Design the link that hangs a leg's roll drive on the hip pitch drive. Origin on the roll axis; x outward, y back, z up.

The pitch output faces outward at x = -52, axis at z = 25. It is 54 mm across, with a 16 mm pilot, a 3 mm dowel at 255° and ten M4 threads on a 42 mm circle: 15° to 225° in 30° steps, 315° and 345°, counted from the rear upward.

The roll drive is a 76 mm cylinder along y, 66 long, output face at y = -30. A 3 mm pin stands out of its inboard side, 24 behind that face. A cap closes round its outer half, meeting you at x = 0 with four M4 screws at y = ±21.5, z = ±41.

One part must serve both legs; on the right it is turned half round about z. Each drive peaks at 95 N m. 200 a year.

The link is a short, solid bridge from a flat pad to half a clamp. Only 14 mm lie between the pitch face and the roll drive's bore, so the screws to the pitch output go in from the roll drive's side, before that drive is laid in. They sit on 6 mm of metal.

I use eight of the ten threads. The counterbores of the top two would break out through the sloping top. Eight M4 at about 3 kN hold 76 N m by friction, and the dowel takes the other 19 N m at peak, about 0.9 kN.

The clamp is 54 mm wide, as wide as the output, so the sides run straight and the block is cut in profile. The cap's screws go straight into threads in the link. Two pin holes, at y = -6 and +6, let the same link serve either leg.

It is milled from a 7075 billet; for 200 a year a casting tool wouldn't pay.

CAD program (CadQuery, mm):

```python
"""Hip pitch link."""

import math
import cadquery as cq

HIP_OUT = 52
HIP_DROP = 25
EIGHT, DOWEL_AT = (15, 45, 135, 165, 195, 225, 315, 345), 255  # places on an output's bolt circle, in degrees
D, WIDE, WIDE_RING = 76, 54, 43
CIRCLE, SCREW, PILOT, PIN_AT = 42, 4, 16, 24
EAR, EAR_W, SEAT = 41, 44.5, 12
LEAD_IN = 0.4
PILOT_H, DOWEL_D, DOWEL_DRILL, DOWEL_OUT, KEY_OUT = 1.5, 3, 2.8, 3, 2
SLIP = 0.02
SLIT = 0.5
CLAMP_INSET = 5.5
PITCH = 0.7
CLEAR = 4.3
COUNTERBORE = 7.5
OFFSET = 30
EDGE_R = 2
HIP_PAD_UP, HIP_PAD_DOWN, HIP_PAD_SEAT = 28, 37, 6


def around(diameter, angles):
    return [(diameter / 2 * math.cos(math.radians(a)), diameter / 2 * math.sin(math.radians(a))) for a in angles]


def holes(x, z, spots, d, depth):
    """Cutters along X from a plane at x, with the spots measured from height z."""
    return cq.Workplane("YZ", origin=(x, 0, z)).pushPoints(spots).circle(d / 2).extrude(depth)


def tapped(part, x, z, spots, d, depth):
    """Thread at its major diameter, and the tap drill three pitches deeper."""
    part = part.cut(holes(x, z, spots, d, -depth))
    return part.cut(holes(x, z, spots, d - PITCH, -(depth + 3 * PITCH)))


def reamed(part, x, z, spots, fit, depth, way=1):
    """A dowel's hole, and its drill a little deeper."""
    part = part.cut(holes(x, z, spots, DOWEL_D + fit, way * depth))
    return part.cut(holes(x, z, spots, DOWEL_DRILL, way * (depth + 0.6)))


top, low = HIP_DROP + HIP_PAD_UP, HIP_DROP - HIP_PAD_DOWN
tangent = WIDE_RING * math.sqrt(0.5)

part = (
    cq.Workplane("XZ")
    .moveTo(-tangent, -tangent)
    .lineTo(-HIP_OUT, low)
    .lineTo(-HIP_OUT, top)
    .lineTo(16 - HIP_OUT, top)
    .lineTo(-SLIT, EAR_W)
    .lineTo(-SLIT, -EAR_W)
    .lineTo(-SEAT, -EAR_W)
    .radiusArc((-tangent, -tangent), 2 * WIDE_RING)
    .close()
    .extrude(WIDE / 2, both=True)
)
part = part.edges(cq.selectors.NearestToPointSelector((16 - HIP_OUT, 0, top))).fillet(60)
part = part.faces("<Y or >Y").edges().filter(lambda e: e.Center().z > EAR_W + 0.1).fillet(EDGE_R + 1)

# The saddle for the roll drive, with the threads for its cap
part = part.cut(cq.Workplane("XZ").circle(D / 2).extrude(WIDE, both=True))
clamp_y = WIDE / 2 - CLAMP_INSET
clamp_spots = [(y, z) for y in (-clamp_y, clamp_y) for z in (-EAR, EAR)]
part = tapped(part, 0, 0, clamp_spots, SCREW, SEAT + 4)

# A key pin's hole for each leg
key_spots = [(PIN_AT - OFFSET, 0), (OFFSET - PIN_AT, 0)]
part = reamed(part, 1 - D / 2, 0, key_spots, SLIP, KEY_OUT + 1.3, way=-1)

# What the link needs to sit on an output: pilot recess, dowel hole, and screw seats
part = part.cut(holes(-HIP_OUT, HIP_DROP, [(0, 0)], PILOT, PILOT_H + 0.3))
part = part.edges(cq.selectors.NearestToPointSelector((-HIP_OUT, 0, HIP_DROP))).chamfer(LEAD_IN)
part = reamed(part, -HIP_OUT, HIP_DROP, around(CIRCLE, [DOWEL_AT]), SLIP, DOWEL_OUT + 0.5)
screws = around(CIRCLE, EIGHT)
part = part.cut(holes(-HIP_OUT, HIP_DROP, screws, CLEAR, HIP_PAD_SEAT))
part = part.cut(holes(HIP_PAD_SEAT - HIP_OUT, HIP_DROP, screws, COUNTERBORE, HIP_OUT))

result = part
```
